A robot track's guide rail, 45 mm wide with M12 screws every 105 mm, needs a straight seat on a welded hollow beam; three pieces end to end serve its 57 screws, and 360 are needed a year. Measured from the rail's centreline, the beam's top reaches 45 mm outboard, with a 16 mm corner radius, and 105 mm inboard; its 10 mm wall has a 14 mm hole under each rail screw and an 8 mm hole under each wedge screw, for taps and screws to run out; the rail's outboard side, upright from 1 to 11 mm above its base, is the reference, and wedges 40 mm long with a flank 30° from upright press on the other side, each drawn down by an M6 screw 30.5 mm inboard. An emergency stop of the robot lifts the rail with up to 25 kN at one screw, and the beam will have been welded and stress-relieved before the rail is laid.

The beam's own top is neither flat nor straight enough, so a strip is welded on and machined there. It is S235 flat bar, 90 x 20 mm, which welds readily. Milling and tapping come after stress relief, so welding cannot pull the seat out of line.

Each piece is 1,995 mm long, exactly 19 screw pitches, so the spacing carries on across the joints. The seat lies 15 mm above the beam. Outboard, 5 mm of full height is left as the shoulder, which reaches the upright part of the rail's side. Inboard, a gutter goes down to 8 mm, with one wall at 30° to match the wedges; four M6 threads in each piece draw them down.

The M12 threads go through all 15 mm under the seat, and the screws fill 14 mm of them. The rail stays down only if each screw is tightened beyond the 25 kN: 80 N m, oiled, gives about 40 kN. With a third of the lift on top, the thread carries 48 kN and sees 48,000/(0.875 × π × 12 × 14) = 104 MPa in shear, 0.875 being the share of the cylinder that the thread's roots fill. S235 of this thickness yields in shear at about 0.58 × 225 = 130 MPa, so the thread holds, but the screws must not be tightened much further.

CAD program (FreeCAD, mm):

```python
"""Rail pad."""

import math
import FreeCAD as App
import Part
from FreeCAD import Vector

DOWN = Vector(0, 0, -1)
RAIL_W = 45
RAIL_PITCH = 105
RAIL_SCREWS = 57
RAIL_X = [RAIL_PITCH * (k - RAIL_SCREWS // 2) for k in range(RAIL_SCREWS)]
PAD_L = 19 * RAIL_PITCH
PAD_T = 20
PAD_SEAT = 15
PAD_OUT = 35
RAIL_PAD_W = 90
GUTTER_IN, GUTTER_OUT, GUTTER_Z, WEDGE_ANGLE = -21.5, -36, 8, 30
WEDGE_Y = -30.5
WEDGE_X = [k * RAIL_PITCH for k in (-7.5, -2.5, 2.5, 7.5)]
WEDGE_SLOPE = math.tan(math.radians(WEDGE_ANGLE))


def tapped(size, depth, points, along=DOWN):
    """Tapped holes: depth is that of the full thread."""
    return [Part.makeCylinder(size / 2, depth, Vector(*p), along) for p in points]


def pad_holes():
    """A rail pad's tapped holes."""
    holes = tapped(12, PAD_SEAT, [(x, 0, PAD_SEAT) for x in RAIL_X if abs(x) < PAD_L / 2])
    holes += tapped(6, GUTTER_Z, [(x, WEDGE_Y, GUTTER_Z) for x in WEDGE_X])
    return holes


width = RAIL_PAD_W

inner = PAD_OUT - width
profile = [(inner, 0), (PAD_OUT, 0), (PAD_OUT, PAD_T), (RAIL_W / 2, PAD_T), (RAIL_W / 2, PAD_SEAT), (GUTTER_IN, PAD_SEAT), (GUTTER_IN, GUTTER_Z),
           (GUTTER_OUT, GUTTER_Z), (GUTTER_OUT - (PAD_T - GUTTER_Z) * WEDGE_SLOPE, PAD_T), (inner, PAD_T)]
points = [Vector(-PAD_L / 2, y, z) for y, z in profile]
part = Part.Face(Part.makePolygon(points + points[:1])).extrude(Vector(PAD_L, 0, 0))
part = part.cut(pad_holes())

result = part
Part.show(result)
```
